A gantry column stands on a hollow, tapered foot, and this piece closes the foot's back. Measure from the column's axis and the top of the base plate. At the base, the foot's inside lies 280 mm behind the axis, and the seams with the corner pieces lie 247 mm to each side. At the underside of the neck plate, 719.5 mm higher, the inside lies 127 mm behind and the seams 121 mm to each side.

The machine's load hangs out in front, so the back is pulled upward. The worst moment at the neck is 4.3 kN·m, shared with a front wall whose inside is 254 mm from yours. Nothing passes through this piece. It stands in coolant mist. We need 80 a year.

The seams fix a tapering outline; thickness and edges are mine. The moment pulls with 4.3/0.254 = 17 kN. At the narrow top, 242.6 × 7.94 mm of steel carries that at 9 MPa. Strength is therefore no issue, and I choose 7.94 mm plate so that the wall stays stiff and flat with welds on all four sides.

S235 welds easily, and a laser cuts the trapezium without tooling. It is 494 mm wide at the foot and 734 mm long up the slope.

All edges are cut square, with no machined bevels. The plate leans 12°, so it stands on its inner edge and the outer one is 1.7 mm clear of the base, which opens a groove for the weld. At the top I end the plate where its outer edge meets the neck plate. Cut to the full inner length, it would foul there. The outline's edges are broken by 0.2 mm for handling and paint.

The model, in build123d:

```python
"""Pyramid rear: the back plate of the tapered foot, drawn lying flat. The origin is the middle of its inner bottom edge; x runs along that edge, y up the slope and z outward."""

from build123d import *

T8 = 7.94
T10 = 9.53
T19 = 19.05
T25 = 25.4
COLUMN_H = 1700
SHAFT_L, HEAD_L = 650, 220
BASE_Z = 47
FOOT_W, FOOT_FRONT, FOOT_REAR, NECK = 614, -590, 280, 254  # inside its plates; the pyramid reaches out under the load
FOOT_FACET, NECK_FACET = 60, 6  # its corners are cut off by so much
BASE_TOP = BASE_Z + T25
HEAD_Z = COLUMN_H - T19 - HEAD_L
SHAFT_Z = HEAD_Z - T10 - SHAFT_L
PYRAMID_H = SHAFT_Z - T10 - BASE_TOP
EDGE_BREAK = 0.2
HIGH = (Align.CENTER, Align.CENTER, Align.MAX)
X = Vector(1, 0, 0)
Z = Vector(0, 0, 1)


def frame(origin, x=X, z=Z):
    return Plane(origin, x_dir=x, z_dir=z).location


def slope(origin, x, rise):
    """A face of the pyramid: x along its foot, y up its slope."""
    return frame(origin, x, x.cross(Vector(rise).normalized()))


def pyramid_ring(half, front, rear, facet, z):
    """The pyramid's inside corners at one height, from the left of its front round its right side to the left of its rear."""
    return [Vector(x, y, z) for x, y in ((facet - half, front), (half - facet, front), (half, front + facet), (half, rear - facet), (half - facet, rear), (facet - half, rear))]


FOOT_RING = pyramid_ring(FOOT_W / 2, FOOT_FRONT, FOOT_REAR, FOOT_FACET, BASE_TOP)
NECK_RING = pyramid_ring(NECK / 2, -NECK / 2, NECK / 2, NECK_FACET, BASE_TOP + PYRAMID_H)
FRONT, FRONT_CORNER, SIDE, REAR_CORNER, REAR = range(5)
FACES = [slope((a + b) / 2, (b - a).normalized(), top - a) for a, b, top in zip(FOOT_RING, FOOT_RING[1:], NECK_RING)]  # the plates meet at their inner edges, and the welds fill the corners


def drill(patterns):
    """Cuts the holes in the part that is being built."""
    for holes in patterns:
        with Locations(*holes.mouths):
            Cylinder(holes.d / 2, holes.thread or holes.depth, align=HIGH, mode=Mode.SUBTRACT)
            if holes.thread:
                Cylinder((holes.d - holes.pitch) / 2, holes.depth, align=HIGH, mode=Mode.SUBTRACT)
            if holes.bore:
                Cylinder(holes.bore[0] / 2, holes.bore[1], align=HIGH, mode=Mode.SUBTRACT)
            if holes.sink:
                Cone(holes.d / 2, holes.sink / 2, (holes.sink - holes.d) / 2, align=HIGH, mode=Mode.SUBTRACT)


def pyramid_blank(k):
    """The k-th plate. It stands on its inner edge, and ends where its outer edge meets the neck plate."""
    rise = 1 - T8 * FACES[k].z_axis.direction.Z / PYRAMID_H
    corners = [*FOOT_RING[k:k + 2], *[FOOT_RING[j] + (NECK_RING[j] - FOOT_RING[j]) * rise for j in (k + 1, k)]]
    with BuildSketch() as blank:
        Polygon(*[(corner.X, corner.Y) for corner in map(Plane(FACES[k]).to_local_coords, corners)], align=None)
    return blank.sketch


blank = pyramid_blank(REAR)
thickness = T8
holes = ()

with BuildPart() as part:
    extrude(blank, amount=thickness, dir=Z)
    chamfer([edge for edge in part.faces().filter_by(Axis.Z).edges() if not edge.is_closed], EDGE_BREAK)
    drill(holes)

result = part.part
```
